This is the fixed left upright of a three-stage lifting mast on a pallet stacker. Heights are from its foot, which stands on the mast carriage's floor.

- The next stage has two rollers of 78.3 diameter and 25 tread on the rail's centre line, 112 and 524 high when lowered. They rise by 1,500 and need 0.5 to 1 of play, front to rear.
- That stage's own rail has its back 49 further in than this one's, and 3 must stay free between the two.
- Each roller presses forwards or backwards with up to 16.5 kN.
- The load bends the rail fore and aft with up to 6.8 kN m.
- Weight high on the mast costs stability.
- It works indoors and is greased where rollers run. One per truck, 120 a year.

Rollers that press both ways want a channel, open towards the next stage. A rolled mast section of 115 × 46 × 18 mm fits: it has 79 mm between its flanges, which leaves the rollers 0.7 of play, and its 46 mm depth leaves the 3 mm gap. In S355 it bends at 6.8 kN m / 80,000 mm³ = 85 MPa.

The highest roller centre is at 524 + 1,500 = 2,024. I saw the rail to 2,054, so the flange runs on 30 mm past the last contact.

The web does little in bending. From 369 up, its back is milled 2 mm deep between the flanges, which takes off 2.1 kg, most of it high on the mast, and leaves 16 mm. The web also has two round seats of 36 mm and a 12 mm hole near the top. The rail is painted once it is welded into the outer mast.

CAD program (build123d, mm):

```python
"""Left outer rail."""

import math
from functools import cache
from build123d import *

FAR = 3000
MAST_CHANNEL = (115, 46, 18)
RAIL_W, RAIL_H, RAIL_T = MAST_CHANNEL
REACH_FLOOR_Z = 46
REACH_FLOOR_T = 25
MAST_Z = REACH_FLOOR_Z + REACH_FLOOR_T
MAST_REAR = 860
MAST_TOP = 2125
MAST_Y = MAST_REAR + RAIL_W / 2
RAIL_HOLE_Z, RAIL_RINGS, RAIL_RING_D, RAIL_RING_DEPTH = 2084, (472, 775), 36, 2
RAIL_PANEL_Z, RAIL_PANEL_W, RAIL_PANEL_DEPTH, RAIL_PANEL_R = 440, RAIL_W - 2 * RAIL_T, 2, 10  # the outer rails' webs are set back between their flanges; milled
MAST_STOP, MAST_STOP_EARS = (925, 940), [(0, -32), (0, 32)]


def outline(*corners):
    """A face from its corners (u, v), or (u, v, radius) where they are rounded."""
    if sum(a[0] * b[1] - b[0] * a[1] for a, b in zip(corners, (*corners[1:], corners[0]))) < 0:
        corners = corners[::-1]
    points, runs = [Vector(c[0], c[1]) for c in corners], []
    for k, (corner, point) in enumerate(zip(corners, points)):
        if len(corner) < 3 or corner[2] <= 0:
            runs.append([point])
            continue
        back, on = (points[k - 1] - point).normalized(), (points[(k + 1) % len(points)] - point).normalized()
        half = math.acos(back.dot(on)) / 2
        reach = corner[2] / math.tan(half)
        runs.append([point + back * reach, point + (back + on).normalized() * (corner[2] / math.sin(half) - corner[2]), point + on * reach])
    edges = []
    for run, following in zip(runs, (*runs[1:], runs[0])):
        if len(run) == 3:
            edges.append(Edge.make_three_point_arc(*run))
        if (following[0] - run[-1]).length > 1e-6:
            edges.append(Edge.make_line(run[-1], following[0]))
    return Face(Wire(edges))


def rectangle(u0, u1, v0, v1, r=0):
    return outline((u0, v0, r), (u1, v0, r), (u1, v1, r), (u0, v1, r))


def rod(d, z0, z1, points=((0, 0),), plane=Plane.XY, mode=Mode.ADD):
    with Locations(*[plane.location * Pos(u, v, z0) for u, v in points]):
        Cylinder(d / 2, z1 - z0, align=(Align.CENTER, Align.CENTER, Align.MIN), mode=mode)


def holes(d, points=((0, 0),), plane=Plane.XY, z0=-FAR, z1=FAR):
    rod(d, z0, z1, points, plane, Mode.SUBTRACT)


def channel(width, height, t, length):
    """Rolled channel along z, its back on x = 0 and its flanges towards -x."""
    inside = width / 2 - t
    extrude(outline((0, -width / 2), (0, width / 2), (-height, width / 2), (-height, inside), (-t, inside), (-t, -inside), (-height, -inside), (-height, -width / 2)), length)


def outer_rail(stop):
    with BuildPart() as rail:
        channel(*MAST_CHANNEL, MAST_TOP - MAST_Z)
        extrude(Plane.YZ * rectangle(-RAIL_PANEL_W / 2, RAIL_PANEL_W / 2, RAIL_PANEL_Z - MAST_Z, FAR, RAIL_PANEL_R), -RAIL_PANEL_DEPTH, mode=Mode.SUBTRACT)
        holes(RAIL_RING_D, [(0, z - MAST_Z) for z in RAIL_RINGS], Plane.YZ, z0=-RAIL_PANEL_DEPTH - RAIL_RING_DEPTH)
        holes(12, [(0, RAIL_HOLE_Z - MAST_Z)], Plane.YZ)
        if stop:
            holes(5, [(MAST_STOP[0] - MAST_Y + u, MAST_STOP[1] - MAST_Z + v) for u, v in MAST_STOP_EARS], Plane.YZ)
    return rail.part


@cache
def make_left_outer_rail():
    return outer_rail(False)


result = make_left_outer_rail()
```
